A belt conveyor is lowered onto the roof of an electrical cabinet and held there at two places. Each place needs one of these supports, 80 a year in all.

- The conveyor is 400 wide. Its sides are 76.2 high, and their centre line lies 54.9 above the cabinet's roof.
- Each side has two M8 threads on that line, 92 apart, for screws with 24 mm washers.
- The returning belt runs 14.8 above the roof and must stay clear.
- The support is welded to the roof, so its position may be 3 mm out. Shims, nominally 3 thick, fill the gap on each side of the conveyor.
- The cabinet's edge is 210 from the conveyor's centre line, and the support may not overhang it. Screw heads may, as the conveyor's end plates do.
- Load: 700 N down on one support.
- Dry hall, wiped.

The conveyor comes from above and is screwed from both sides, so the support is a U. I bend it from 4.76 mm S235, which welds to the cabinet's roof and is powder coated with it.

The inside width is 406.1. That leaves 3 each side for the shims. Outside it measures 415.6, so in its true place it ends 2.2 inside the cabinet's edge. Welded 3 out, it would overhang by 0.8, so I have it clamped against a stop while it is welded: a bar on the cabinet's side, with a step that reaches 2.2 in over the roof. The 2.2 are then left for what the seams pull. The washers and the heads of the cap screws stand 10 outside the wall, 7.8 beyond the edge. The base lies flat on the roof, and 10 remain between it and the returning belt.

The walls stand 74.9 high, 20 above the screw line, which gives the washers a full seat. The holes are 15 mm and leave an M8 screw 3.5 of float every way. The conveyor is therefore held by friction. With a modest 5 kN a screw and a friction of 0.15, four screws hold 3 kN against 700 N. A length of 130 leaves 19 beyond each screw's centre.

CAD program (CadQuery, mm):

```python
"""Cradle. x runs across from the conveyor's centre line, z up from the line of its screws; the cabinet's roof lies at z = -54.9."""

import cadquery as cq

FLOAT_D = 15
DRUM_D, BELT_T = 76.2, 2
RAIL_W = 30
DRUM_GAP = 5
BELT_MARGIN = 5
PRODUCT_TOP, PRODUCT_WIDTH = 860, 320
JOURNAL_SEAT = DRUM_GAP + RAIL_W
CRADLE_T = 4.76
HEAD_PLATE = (130, 110)
HEAD_HOLE = 46
HEAD_RISE = 20
LANE_SHIM_T = 3.04  # nominal: each side of a cradle gets the shim, up to twice this, that fills the gap which welding has left
CABINET_TOP = 765
BEND_R = 5


def drum_length(belt_width):
    return belt_width + 2 * BELT_MARGIN


PRODUCT_Z = PRODUCT_TOP - BELT_T - DRUM_D / 2

half, floor = drum_length(PRODUCT_WIDTH) / 2 + JOURNAL_SEAT + LANE_SHIM_T + CRADLE_T, CABINET_TOP - PRODUCT_Z  # welded against a stop 2.2 inside the cabinet's edge
inner = half - CRADLE_T

cradle = (
    cq.Workplane("XZ")
    .polyline([
        (-half, HEAD_RISE), (-half, floor), (half, floor), (half, HEAD_RISE),
        (inner, HEAD_RISE), (inner, floor + CRADLE_T), (-inner, floor + CRADLE_T), (-inner, HEAD_RISE),
    ])
    .close()
    .extrude(HEAD_PLATE[0] / 2, both=True)
)
# bends: the inside corners, then the outside ones
cradle = cradle.edges("|Y").edges(">>Z[1]").fillet(BEND_R)
cradle = cradle.edges("|Y").edges("<Z").fillet(BEND_R + CRADLE_T)

holes = (
    cq.Workplane("YZ")
    .pushPoints([(-HEAD_HOLE, 0), (HEAD_HOLE, 0)])
    .circle(FLOAT_D / 2)
    .extrude(half + 1, both=True)
)

result = cradle.cut(holes)
```
